A small flag on a draw-out breaker shows whether it is connected, in test or isolated. A link joins the flag to a fork on the racking shaft, and this pin is the joint between link and fork.

- The fork is 4 mm thick and the link 2 mm, with 0.3 mm between them. Both have 5 mm holes.
- The shaft turns 64 degrees, and the link must follow freely.
- The pin only moves a light sheet-metal flag.
- It must stay in place under ship vibration, and come out again when the flag is serviced.
- The joint is greased and works in air of 45 °C.
- One per breaker, 600 a year.

Hardly any force passes here, so the pin has to hold two plates together and let them turn, and little else. It is turned in one piece from free-cutting steel, which suits a small part with a narrow groove, and zinc plated.

The shank is 4.94 mm, a running fit in the 5 mm holes. An 8 mm head stops it on the fork's side. Behind the link, a groove of 4 mm diameter takes a clip that is pushed on from the side. Vibration can't shake the pin out, yet the link comes off without damage, which a riveted pin wouldn't allow.

The groove starts 6.5 mm from the head. Fork, link and the gap between them take up 6.3 mm, so the clip never squeezes them. Beyond the groove, 1.1 mm of full diameter backs the clip, and a chamfer of 0.4 mm ends the pin.

CAD program (FreeCAD, mm):

```python
"""Fork pin."""

import FreeCAD as App
import Part
from FreeCAD import Vector

PLAY = 0.06
END_PLAY = 0.2
LINK_T = 4
FLAG_T = 2


def turned(start, *steps, lead=0.4):
    """A round piece along z from start, in steps (diameter, up to z), with a lead-in at both ends."""
    points, z = [], start
    for diameter, to in steps:
        points += [(diameter / 2, z), (diameter / 2, to)]
        z = to
    first, last = points[0][0], points[-1][0]
    points = [(first - lead, start), (first, start + lead), *points[1:-1], (last, z - lead), (last - lead, z)]
    corners = [Vector(x, 0, h) for x, h in [(0, start), *points, (0, z), (0, start)]]
    profile = Part.Face(Part.makePolygon(corners))
    return profile.revolve(Vector(0, 0, 0), Vector(0, 0, 1), 360)


CLIP = {4: (9, 0.7), 6: (12, 0.7), 8: (16, 1), 9: (18.5, 1.1), 12: (23, 1.3)}  # DIN 6799 by groove: outside, thickness
GROOVE = {5: 4, 8: 6, 10: 8, 12: 9, 14: 12}


def clip_end(d, face):
    """The steps of a pin of size d that runs to a face and takes a clip behind it."""
    groove = GROOVE[d]
    end = face + END_PLAY + CLIP[groove][1] + 0.05
    return (d - PLAY, face + END_PLAY), (groove, end), (d - PLAY, end + (2.5 if d > 12 else 1.5))


d = 5
grip = LINK_T + FLAG_T + 0.3

result = turned(-2, (d + 4 if d > 5 else 8, 0), *clip_end(d, grip))
Part.show(result)
```
